In a robot's wrist gearbox, 1000 of which are built a year, this pinion sits on a servomotor and drives a wheel of 85 teeth, module 1.5, at a centre distance of 93 mm. Seen from the motor's mounting face, a 110 mm pilot stands out 5 mm and the shaft is 19 mm thick and 40 mm long, with a 6 × 6 × 20 mm key centred at 25 mm and an M6 thread in its end, while the wheel's teeth lie from 59 to 73 mm and another wheel turns from 87 mm on. It runs in grease at about 3500 rpm with 13 N m at peaks, and it must leave with the motor through a 70 mm opening.

Centre distance and module fix 39 teeth, 61.5 mm over the tips, which pass the 70 mm opening. The teeth run from 58 to 74 mm, 1 mm past the wheel at each end, so small errors in depth don't narrow the contact.

The force is only 13 / 0.02925 = 444 N. Strength isn't the issue; wear over years in grease is. So I use 16MnCr5, turned, hobbed and case-hardened, with the bore ground afterwards.

The toothed disc stands beyond the shaft's end, so a 32 mm hub reaches back over the shaft to 7 mm from the mounting face, 2 mm clear of the motor's pilot. It holds 29 mm of 19 mm bore with the keyway, and a groove at the bottom where the keyway tool runs out. Beyond that only a 6.6 mm hole goes through, for one M6 screw from the front. Its head ends at 80 mm, 7 mm short of the next wheel.

CAD program (build123d, mm):

```python
"""Bend pinion. The motor's mounting face is z = 0 and its shaft points toward -z, so a depth of 58 mm is z = -58."""

import math
from typing import NamedTuple
from build123d import *

ELBOW_UP = 210
EDGE = 0.5  # lead-in on turned edges, and the break on cut edges that a hand meets
DRILLED = 12  # bores up to this size have none
BACKLASH = 0.05  # off each spur tooth. Flanks stay as cut and case-hardened, and are run in, in place of being ground
CLEAR = {3: 3.4, 4: 4.5, 5: 5.5, 6: 6.6, 8: 9, 10: 11, 12: 13.5, 16: 17.5, 20: 22}
FLIP = Rot(180, 0, 0)


def facing(origin, out, x=None):
    """A frame at origin whose z points along out."""
    return Plane(origin, x_dir=x or ((0, 1, 0) if abs(out[0]) == 1 else (1, 0, 0)), z_dir=out).location


def up(z):
    return Pos(0, 0, z)


def spin(angle):
    return Rot(0, 0, angle)


ALONG_X = facing((0, 0, 0), (1, 0, 0))
ROLL_AXIS = up(ELBOW_UP) * ALONG_X  # in the casing


def polar(radius, angle):
    return radius * math.cos(math.radians(angle)), radius * math.sin(math.radians(angle))


def circle_of(pcd, count, first=0):
    return tuple(polar(pcd / 2, first + 360 * k / count) for k in range(count))


def radial(z, angle, r):
    """A face on the outside of a cylinder about z."""
    return up(z) * spin(angle) * ALONG_X * up(r)


def fillets(points):
    """Each corner (x, y, radius) of an outline as the start, middle and end of its arc; a sharp corner as one point."""
    out = []
    for before, corner, after in zip([points[-1], *points[:-1]], points, [*points[1:], points[0]]):
        p = Vector(*corner[:2])
        if len(corner) < 3 or not corner[2]:
            out.append((p,))
            continue
        a, b = (Vector(*before[:2]) - p).normalized(), (Vector(*after[:2]) - p).normalized()
        half = math.acos(a.dot(b)) / 2
        leg = corner[2] / math.tan(half)
        out.append((p + a * leg, p + (a + b).normalized() * (corner[2] / math.sin(half) - corner[2]), p + b * leg))
    return out


def outline(points, at=Plane.XY):
    """A face through corners (x, y) or (x, y, radius)."""
    corners, edges = fillets(list(points)), []
    for corner, after in zip(corners, [*corners[1:], corners[0]]):
        if len(corner) == 3:
            edges.append(Edge.make_three_point_arc(*corner))
        if (corner[-1] - after[0]).length > 1e-6:
            edges.append(Edge.make_line(corner[-1], after[0]))
    return Face(Wire(edges)).moved(at.location if isinstance(at, Plane) else at)


def slab(points, z0, z1, at=Location()):
    return Solid.extrude(outline(points, up(z0)), (0, 0, z1 - z0)).moved(at)


def oblong(x0, x1, y0, y1, radius=0):
    return [(x0, y0, radius), (x1, y0, radius), (x1, y1, radius), (x0, y1, radius)]


def lands(z, *steps):
    """Points (diameter, z) of a stepped profile that starts at z; each step is (diameter, the z where it ends)."""
    return [point for (d, end), start in zip(steps, [z, *(s[1] for s in steps)]) for point in ((d, start), (d, end))]


def broken(points, way):
    """The profile with a lead-in on each square edge that looks toward an end. way: 1 outside, -1 inside."""
    out = []
    for k, (d, z) in enumerate(points):
        for end, rest in ((-1, points[:k]), (1, points[k + 1:])):
            land = points[k - end] if 0 <= k - end < len(points) else None
            step = rest[-1 if end < 0 else 0] if rest else (d - 10 * way, z)
            if d > (0 if way > 0 else DRILLED) and land and land[0] == d and abs(land[1] - z) > 1.4 and step[1] == z and way * (d - step[0]) > 2.8 and all(way * (d - other) > 0.1 for other, _ in rest):
                out += [(d - 2 * way * EDGE, z), (d, z - end * EDGE)][::-end]
                break
        else:
            out.append((d, z))
    return out


class Turned(NamedTuple):
    """Outside and inside of a turned piece, both with z rising; ground: the diameters that are ground after hardening."""
    outside: list
    inside: list = None
    ground: tuple = ()

    @property
    def profiles(self):
        return broken(self.outside, 1), broken(self.inside or lands(self.outside[0][1], (0, self.outside[-1][1])), -1)

    @property
    def section(self):
        outside, inside = self.profiles
        return outline([(d / 2, z) for d, z in [*outside, *inside[::-1]]], Plane.XZ)


class Teeth(NamedTuple):
    """Involute teeth of 20 degrees from z0 to z1; the first stands on +x."""
    module: float
    count: int
    z0: float
    z1: float

    @property
    def tip(self):
        return self.module * (self.count + 2)


def half_tooth(module, count, r, thinner):
    """Half the angle that a tooth fills at radius r."""
    pressure, base = math.radians(20), module * count / 2 * math.cos(math.radians(20))
    roll = math.acos(min(base / r, 1))
    return (math.pi / 2 - thinner / module) / count + math.tan(pressure) - pressure - math.tan(roll) + roll


def gear_face(teeth):
    m, count = teeth.module, teeth.count
    root, tip = m * (count / 2 - 1.25), m * (count / 2 + 1) + 0.05
    foot = max(root, m * count / 2 * math.cos(math.radians(20)))
    radii = [foot, (foot + tip) / 2, tip]
    edges = []
    for k in range(count):
        def at(r, side, k=k):
            return Vector(*polar(r, 360 * k / count + side * math.degrees(half_tooth(m, count, r, BACKLASH))), teeth.z0)
        for side in (-1, 1):
            edges.append(Edge.make_three_point_arc(*(at(r, side) for r in radii)))
            if foot > root:
                edges.append(Edge.make_line(at(root, side), at(foot, side)))
        edges += [Edge.make_line(at(tip, -1), at(tip, 1)), Edge.make_line(at(root, 1), at(root, -1, k + 1))]
    return Face(Wire(edges))


def hob(teeth):
    """Cuts the gaps in the blank that is being built."""
    ring = Face(Wire.make_circle(teeth.tip / 2 + 2, Plane((0, 0, teeth.z0))), [gear_face(teeth).outer_wire()])
    add(Solid.extrude(ring, (0, 0, teeth.z1 - teeth.z0)), mode=Mode.SUBTRACT)


def meshing(angle, line, driver, driven):
    """The turn of a spur gear whose driver is turned by angle; line: the direction from the driver to it."""
    return line + 180 + 180 / driven.count - (angle - line) * driver.count / driven.count


class Key(NamedTuple):
    """A parallel key, DIN 6885 A, on the +x side of a shaft, its middle at z."""
    shaft: float
    width: float
    length: float
    z: float

    @property
    def sizes(self):
        """Height, depth in the shaft, depth in the hub."""
        return {4: (4, 2.5, 1.8), 5: (5, 3, 2.3), 6: (6, 3.5, 2.8), 8: (7, 4, 3.3), 10: (8, 5, 3.3)}[self.width]

    @property
    def place(self):
        return facing((self.shaft / 2 - self.sizes[1], 0, self.z), (1, 0, 0), (0, 0, 1))


def keyway(key, z0, z1):
    add(slab(oblong(0, key.shaft / 2 + key.sizes[2], -key.width / 2, key.width / 2), z0, z1), mode=Mode.SUBTRACT)


class Plug(NamedTuple):
    thread: float
    long: float


LARGE_PLUG = Plug(40, 70)
SMALL_PLUG = Plug(24, 42)


class Motor(NamedTuple):
    name: str
    square: float
    flange: float
    pilot: float
    pilot_high: float
    pcd: float
    screw: int
    stator_end: float
    brake_end: float
    length: float
    key: Key
    shaft: float
    end_thread: int
    kg: float
    plug: Plug = LARGE_PLUG
    encoder_turn: float = 50  # of its socket from the terminal box

    @property
    def spots(self):
        return circle_of(self.pcd, 4, 45)

    @property
    def bearings(self):
        """Bore, outside, and z of both faces, front and rear."""
        bore, outside, width = {35: (40, 80, 18), 24: (30, 62, 16), 19: (25, 52, 15)}[self.key.shaft]
        return (bore, outside, 6, 6 + width), (20, 47, self.stator_end - 16, self.stator_end - 2)

    @property
    def power_socket(self):
        return Pos((self.square + self.plug.thread) / 2 + 5, 0, self.stator_end - 30)

    @property
    def encoder_socket(self):
        return radial((self.brake_end + self.length) / 2, self.encoder_turn, ENCODER_D / 2 + 2)

    @property
    def keyway_end(self):
        return self.key.z - self.key.length / 2 - 1

    def socket(self, mouth):
        """Steps of a gear's bore on the shaft: a groove in which the keyway's tool runs out, and the seat."""
        return (self.key.shaft + 2 * self.key.sizes[2] + 2, self.keyway_end), (self.key.shaft, mouth)


ENCODER_D = 84
MOTOR_W = Motor("AC servomotor 200 V 0.9 kW, 5.7 N m, 7 A, 4000 rpm, with shaft seal, 24 V brake and absolute encoder", 130, 12, 110, 5, 145, 8, 112, 154, 182, Key(19, 6, 20, -25), 40, 6, 7.5, SMALL_PLUG, 0)
CASING_REAR = 93
BEND_WHEEL_TEETH = Teeth(1.5, 85, 152, 166)


class WristDrive(NamedTuple):
    """line: direction of the motor from the forearm's axis; box: of its terminal box; screws: which of its four flange holes are used."""
    wheel: Teeth
    count: int
    line: float
    box: float
    screws: tuple
    end_screw: int

    @property
    def teeth(self):
        return Teeth(self.wheel.module, self.count, CASING_REAR - self.wheel.z1 - 1, CASING_REAR - self.wheel.z0 + 1)

    @property
    def centre(self):
        return ROLL_AXIS * Pos(*polar(self.wheel.module * (self.wheel.count + self.count) / 2, self.line), CASING_REAR)

    @property
    def motor_at(self):
        return self.centre * spin(self.box) * FLIP

    @property
    def spots(self):
        return tuple(MOTOR_W.spots[k] for k in self.screws)

    @property
    def pinion(self):
        return Turned(lands(self.teeth.z0, (self.teeth.tip, self.teeth.z1), (32, -7)), lands(self.teeth.z0, (CLEAR[6], -MOTOR_W.shaft), *MOTOR_W.socket(-7)), (MOTOR_W.key.shaft,))

    def rotor_at(self, wheel_angle):
        return self.centre * spin(meshing(wheel_angle, self.line, self.wheel, self.teeth)) * FLIP


BEND_DRIVE = WristDrive(BEND_WHEEL_TEETH, 39, 47, 0, (0, 2, 3), 50)
shape = BEND_DRIVE.pinion
teeth = BEND_DRIVE.teeth
motor = MOTOR_W

with BuildPart() as gear:
    revolve(shape.section, Axis.Z)
    hob(teeth)
    keyway(motor.key, motor.keyway_end, 0)

result = gear.part
```
